A clarinet's lowest section lets the air column out and is pulled off after every session. Heights are measured down from the face that meets the section above.

- It receives a corked tenon, 27 mm across its plain lips and 20 mm long, with a 21 mm bore at its end. The tenon may swell by 0.16 mm when wet and must still come out by hand.
- A reinforcing ring, 31.5 mm in bore and 9 mm long, is pressed on the outside at the upper face.
- The tuning wants the open rim 105 to 110 mm down, and a bore that widens smoothly from 21 mm to at least 60 mm.
- The case pocket is 90 mm across and 120 mm deep.
- The rim is set down on tables and gets knocked.
- 4,000 are needed a year.

A round piece that needs depth of material and a good surface is a turning job. I take a seasoned rosewood billet with the grain along the axis, bore and turn it, and lacquer the outside.

The socket is 27.2 mm across and 20.3 mm deep. Its 0.2 mm of play takes the 0.16 mm of swelling, and the extra depth makes the tenon stop on its shoulder. The ring's land is 31.58 mm, so the ring grips by 0.08 mm, with a short lead-in. That leaves a 2.2 mm wall round the socket, which is why the ring matters. Drying wood can shrink by more than the 0.08 mm, so the ring is pressed on in shellac, which keeps it there. The socket gets its last cut with the ring on.

Below the socket the bore stays at 21 mm for 6.6 mm, then opens to 67 mm at the rim, 107.5 mm down. It eases out of the straight part on a 50 mm radius and runs on as one straight cone, from 23.3 mm across at 37.6 mm down to 50 mm across at 98.5 mm down. That slopes at 12.4°, and an arc of 12 mm radius carries it on to the rim without a corner. A steeper cone with a slower flare below it would not widen smoothly: the slope would drop where the two meet before it grew again. Rounding that corner would leave the bulge. The wall is 3.8 mm where the flare is slimmest. The outside reaches 78.8 mm, and the lip is rounded to a 2.4 mm radius so that a knock has no sharp edge to chip.

CAD program (CadQuery, mm):

```python
"""Bell. y = 0 is the open rim, and y runs up to the face that meets the section above."""

import cadquery as cq

LOWER_Y = 107.5
BELL_R = 39.4
LIP_R = 2.4
END_BORE_D = 21
THROAT_LENGTH = 6.6  # the straight part, down to where the flare eases out
BELL_TENON = (27, 20)  # d, length
SOCKET_PLAY = 0.2
SOCKET_GAP = 0.3
BELL_RING = (31.5, 9)  # bore, length
FERRULE_PRESS = 0.08


def socket_profile(d, depth, mouth, way):
    """From the socket's mouth to its floor."""
    return [(d / 2 + 0.4, mouth), (d / 2, mouth + way * 0.4), (d / 2, mouth + way * depth)]


def socket_for(tenon, mouth, way):
    d, length = tenon
    return socket_profile(d + SOCKET_PLAY, length + SOCKET_GAP, mouth, way)


def ring_seat(ring, end, way):
    bore, length = ring
    r = (bore + FERRULE_PRESS) / 2
    return [(r - 0.3, end), (r, end + way * 0.8), (r, end + way * length)]


BELL_SEAT = ring_seat(BELL_RING, LOWER_Y, -1)
BELL_SOCKET = socket_for(BELL_TENON, LOWER_Y, -1)
BELL_THROAT = BELL_SOCKET[-1][1]

result = (
    cq.Workplane("XY")
    .moveTo(BELL_R - LIP_R, 0)
    .threePointArc((BELL_R, LIP_R), (BELL_R - LIP_R, 2 * LIP_R))
    .radiusArc((28.4, 14), 13)
    .radiusArc((22.6, 40), 180)
    .radiusArc((16.8, BELL_SEAT[-1][1]), 650)
    .polyline([*BELL_SEAT[::-1], *BELL_SOCKET], includeCurrent=True)
    .lineTo(END_BORE_D / 2, BELL_THROAT)
    .lineTo(END_BORE_D / 2, BELL_THROAT - THROAT_LENGTH)
    .radiusArc((11.66, 69.9), -50)  # blend, cone and rim arc run on from each other without a corner
    .lineTo(25, 9)
    .radiusArc((33.5, 0), -12)
    .close()
    .revolve(360, (0, 0, 0), (0, 1, 0))
)
```
